- Job: closes the hub of a racing quadcopter from above and holds four arms down. Positions are from the hub's centre.
- Arms: 20 mm square, under this part at 45 degrees to the nose, with upright M4 bolts at 64 and 96 mm.
- Arm side plates: slots 6.15 × 3.3 mm, centred at 66.5 and 90.5 mm along each arm, must key onto this part.
- Rear posts: M3, 34.5 mm behind and 14 mm to each side.
- Camera cage: two plates 3 mm thick, inner faces 28.2 mm apart, each with tabs rising 3 mm between 43 and 58 mm ahead. These tabs alone locate the cage fore and aft.
- Boards: 30.5 mm square for M3, 20 mm square for M2. A 20 mm strap must pass ahead of and behind them.
- Load: each arm pushes inward with 863 N at 50 N of thrust.
- 300 a year, used outdoors, without dies.

Thrust bends the arms up, so this plate is squeezed between them. I rout it from 3 mm glass-epoxy laminate, as 300 a year pay for no die. Glass blunts steel cutters and its dust irritates, so the cutter is carbide and the dust is drawn off. Four lobes, 19.9 mm wide, cover the arms. Tabs 6 mm wide on their edges enter the side plates, and a 1 mm bevel under each point lets an arm slide in.

Each camera plate gets one slot of 15.15 × 3.15 mm, which leaves 0.15 mm of play along the nose. The slots' inner flanks stand 28.28 mm apart, 0.04 mm a side more than the cage plates, so the cage's screws draw its plates against them.

Strap slots of 21 × 2 mm lie 23 mm ahead of and behind the centre. The rear one leaves a strip only 4.5 mm wide to the plate's edge. That is the weakest place. In phenolic laminate it would have an estimated lasting limit of 58 N of thrust on one arm against the 50 N asked. A more cautious estimate with all four arms loaded, as they are in flight, gives phenolic only 26 N on each, which is 24 N short. So the sheet is glass-epoxy, which is about 2.5 times as strong: 26 × 2.5 = 65 N, or 15 N more than asked. The plate then weighs 56 g, about 15 g more than in phenolic. A first sample still needs proof-loading.

CAD program (CadQuery, mm):

```python
"""Hub top plate, drawn upside down: the face that lies on the arms is uppermost here. The nose points to -y."""

import math
import cadquery as cq

PLATE = 3  # glass-epoxy laminate; phenolic is too weak behind the rear strap slot
TUBE = 20
ARM_ANGLES = (45, 135, 225, 315)
ROOT_BOLTS, ROOT_CROSS = (64, 96), 78.5
M2_HOLE, M3_HOLE, M4_HOLE = 2.2, 3.2, 4.2
TAB, TAB_LEAD, SLOT_PLAY = 6, 0.5, 0.15
LEAD_IN = 1  # bevel inside the point of each plate that a tube slides under
RELIEF, RELIEF_IN = 0.8, 0.5
LOBE = TUBE - 0.1  # so that the side plates clamp the tube and not the lobe
LOBE_END, LOBE_POINT = 99.5, 104.5
ROOT_TAB_PITCH = 24
BOARD_PATTERNS = ((30.5, M3_HOLE), (20, M2_HOLE))  # the standard 30.5 and 20 mm flight stack patterns
TOP_HOLE = 11
STRAP_SLOT, STRAP_AT = (21, 2), 23  # for 20 mm straps
REAR_POSTS = ((14, 34.5), (-14, 34.5))
TOP_REAR = [(4, 28.5, 3), (11.5, 38.3, 5)]
TOP_WAIST = [(36.5, 16.5, 4), (29.5, 14, 4)]
TOP_WAIST_MIDDLE = (25.8, 0, 45)
TOP_NOSE = [(23, -62.5, 2), (11.5, -62.5, 2), (10, -55.5, 2)]
TOP_ROOTS = ((44, 10), (46, 12), (45, 4.5))  # where a lobe's edge begins, and its radius: rear, waist, nose
CAMERA, CAMERA_PLAY = 28, 0.2  # the full-size FPV camera, clamped between the cage plates by its M2 side screws
CAGE_INSIDE = CAMERA + CAMERA_PLAY
PINCH = 0.04  # a side: the cage screws draw the cage plates onto the inner flanks of this plate's slots
CAGE_SLOT_AT = (CAGE_INSIDE + PLATE + SLOT_PLAY) / 2 + PINCH
CAGE_TABS = (-58, -43)
FACE = TUBE / 2 + PLATE  # outer face of any plate round a tube, from the tube's axis


def contour(corners):
    """A face through corners (x, y, radius)."""
    points = [c[:2] for c in corners]
    face = cq.Sketch().polygon([*points, points[0]])
    for x, y, radius in corners:
        if radius:
            face = face.reset().vertices(cq.selectors.NearestToPointSelector((x, y, 0))).fillet(radius)
    return face.reset()


def about_x(half):
    return half + [(x, -y, r) for x, y, r in reversed(half) if y]


def about_y(half):
    return half + [(-x, y, r) for x, y, r in reversed(half) if x]


def lobe(angle, first, last):
    """The corners of a hub lobe, clockwise from root to root."""
    c, s, half = math.cos(math.radians(angle)), math.sin(math.radians(angle)), LOBE / 2
    corners = ((*first, half), (LOBE_END, 1, half), (LOBE_POINT, 1, 0), (LOBE_END, 1, -half), (*last, -half))
    return [(r * c - u * s, r * s + u * c, radius) for r, radius, u in corners]


def tab_pair(width=TAB, across=LOBE, span=2 * FACE):
    """A tab on each edge of a strip, and the reliefs at their roots."""
    tabs = cq.Workplane().rect(width, span).extrude(PLATE).edges("|Z").fillet(TAB_LEAD)
    reliefs = (
        cq.Workplane()
        .rarray(width + 2 * RELIEF_IN, across + 2 * RELIEF_IN, 2, 2)
        .circle(RELIEF)
        .extrude(PLATE)
    )
    return tabs, reliefs


def keyed_slot(length):
    """The slot for a tab, with relieved corners."""
    length, width = length + SLOT_PLAY, PLATE + SLOT_PLAY
    return (
        cq.Workplane()
        .rect(length, width)
        .extrude(PLATE)
        .rarray(length - 2 * RELIEF_IN, width - 2 * RELIEF_IN, 2, 2)
        .circle(RELIEF)
        .extrude(PLATE)
    )


def lead_in():
    """What a bevel across a plate's point takes off its upper face, which lies on the tube."""
    return (
        cq.Workplane("XZ")
        .polyline([(-LEAD_IN, PLATE), (0, PLATE - LEAD_IN), (0, PLATE)])
        .close()
        .extrude(TUBE / 2, both=True)
    )


def hub_blank(half):
    """The flat outline with its tabbed lobes, root bolt holes, board patterns, rear post holes and two strap slots."""
    tabs, reliefs = tab_pair()
    blank = cq.Workplane().placeSketch(contour(about_y(half))).extrude(PLATE)
    for angle in ARM_ANGLES:
        for along in (ROOT_CROSS - ROOT_TAB_PITCH / 2, ROOT_CROSS + ROOT_TAB_PITCH / 2):
            blank = blank.union(tabs.translate((along, 0, 0)).rotate((0, 0, 0), (0, 0, 1), angle))
            blank = blank.cut(reliefs.translate((along, 0, 0)).rotate((0, 0, 0), (0, 0, 1), angle))
    for radius in ROOT_BOLTS:
        blank = blank.polarArray(radius, ARM_ANGLES[0], 360, len(ARM_ANGLES)).circle(M4_HOLE / 2).cutBlind(PLATE)
    for pitch, hole in BOARD_PATTERNS:
        blank = blank.rarray(pitch, pitch, 2, 2).circle(hole / 2).cutBlind(PLATE)
    return (
        blank.pushPoints(REAR_POSTS)
        .circle(M3_HOLE / 2)
        .cutBlind(PLATE)
        .pushPoints([(0, STRAP_AT), (0, -STRAP_AT)])
        .slot2D(*STRAP_SLOT)
        .cutBlind(PLATE)
    )


rear, side, nose = TOP_ROOTS
waist, bevel = about_x([*TOP_WAIST, TOP_WAIST_MIDDLE]), lead_in()
plate = hub_blank([*TOP_REAR, *lobe(ARM_ANGLES[0], rear, side), *waist, *lobe(ARM_ANGLES[-1], side, nose), *TOP_NOSE])
plate = plate.pushPoints([(0, 0)]).circle(TOP_HOLE / 2).cutBlind(PLATE)

cage_slot = keyed_slot(CAGE_TABS[1] - CAGE_TABS[0]).rotate((0, 0, 0), (0, 0, 1), 90)
for x in (CAGE_SLOT_AT, -CAGE_SLOT_AT):
    plate = plate.cut(cage_slot.translate((x, sum(CAGE_TABS) / 2, 0)))

for angle in ARM_ANGLES:
    plate = plate.cut(bevel.translate((LOBE_POINT, 0, 0)).rotate((0, 0, 0), (0, 0, 1), angle))

result = plate
```
